The top of a lifting column has to be joined to the table frame above it. Your part does that, and takes everything the animal does: 2,000 N down, and a moment of 500 N·m about the y-axis.

Datum: the column's axis at its upper end. The column is a 90 x 130 mm tube with 6 mm walls and M6 threads at (±38, ±58), tapped 24 mm deep. Two frame members run along x, with their inner faces at y = ±110. They reach from 24 mm below the tube's end to 6 mm above it. A drawer passes 14 mm above the tube's end and must not touch anything.

A 3.2 mm cable comes up inside the tube and has to get out over its end on the +y side. It also needs a clip with an M4 screw, near (9.5, 28), to take the pull. 200 a year.

A flat plate fits between the two frame members and is welded to them, 180 mm along x and 220 mm across.

The moment loads each screw with 500 / 0.076 / 2 = 3,290 N, 52 mm from the weld. Spread over about 100 mm of plate, 8 mm thick, that gives 3,290 x 52 / 1,067 = 160 MPa. S235 would leave a factor of only 1.5, so I use S355, which leaves 2.2. A thicker plate would cut into the 6 mm that remains under the drawer.

For the same reason the M6 holes are countersunk, and the heads lie flush. A slot 8 mm wide and 36 mm long straddles the tube's wall, so the cable can rise inside, cross the wall and drop outside. One tapped M4 hole takes the clip. The plate is laser cut, drilled, and powder coated with the frame.

CAD program (FreeCAD, mm):

```python
"""Column plate. With the drawer out, a ratchet comes up past the frame members and turns its screws from above."""

import FreeCAD as App
import Part
from FreeCAD import Vector

SIDES = (-1, 1)
CLEAR = {3: 3.4, 4: 4.5, 5: 5.5, 6: 6.6, 12: 13}  # clearance holes, by thread
SINK = 2.24


def corners(x, y):
    return [(i * x, j * y) for i in SIDES for j in SIDES]


INNER = (90, 130)
PORT_IN = 7
CROSS_W = 40
CROSS_Y = 130
HEAD_L = 180
HEAD_W = 2 * CROSS_Y - CROSS_W
HEAD_T = 8
LEAD_SLOT_Y = INNER[1] / 2 - 3
LEAD_SLOT_L = 36
TOP_CLIP = (9.5, 28)


def ports(size):
    return corners(size[0] / 2 - PORT_IN, size[1] / 2 - PORT_IN)


def slot(y, length, width, height):
    r = width / 2
    low = y - length / 2 + r
    high = y + length / 2 - r
    a, b = Vector(r, low, 0), Vector(r, high, 0)
    c, d = Vector(-r, high, 0), Vector(-r, low, 0)
    outline = Part.Wire([
        Part.LineSegment(a, b).toShape(),
        Part.Arc(b, Vector(0, high + r, 0), c).toShape(),
        Part.LineSegment(c, d).toShape(),
        Part.Arc(d, Vector(0, low - r, 0), a).toShape(),
    ])
    return Part.Face(outline).extrude(Vector(0, 0, height))


plate = Part.makeBox(HEAD_L, HEAD_W, HEAD_T, Vector(-HEAD_L / 2, -HEAD_W / 2, 0))
plate = plate.makeFillet(3, [e for e in plate.Edges if e.BoundBox.ZLength > HEAD_T / 2])
plate = plate.cut(slot(LEAD_SLOT_Y, LEAD_SLOT_L, HEAD_T, HEAD_T))

sink_r = 6 * SINK / 2
for x, y in ports(INNER):
    plate = plate.cut(Part.makeCylinder(CLEAR[6] / 2, HEAD_T, Vector(x, y, 0)))
    plate = plate.cut(Part.makeCone(0, sink_r, sink_r, Vector(x, y, HEAD_T - sink_r)))

plate = plate.cut(Part.makeCylinder(4 / 2, HEAD_T, Vector(*TOP_CLIP, 0)))

result = plate
Part.show(result)
```
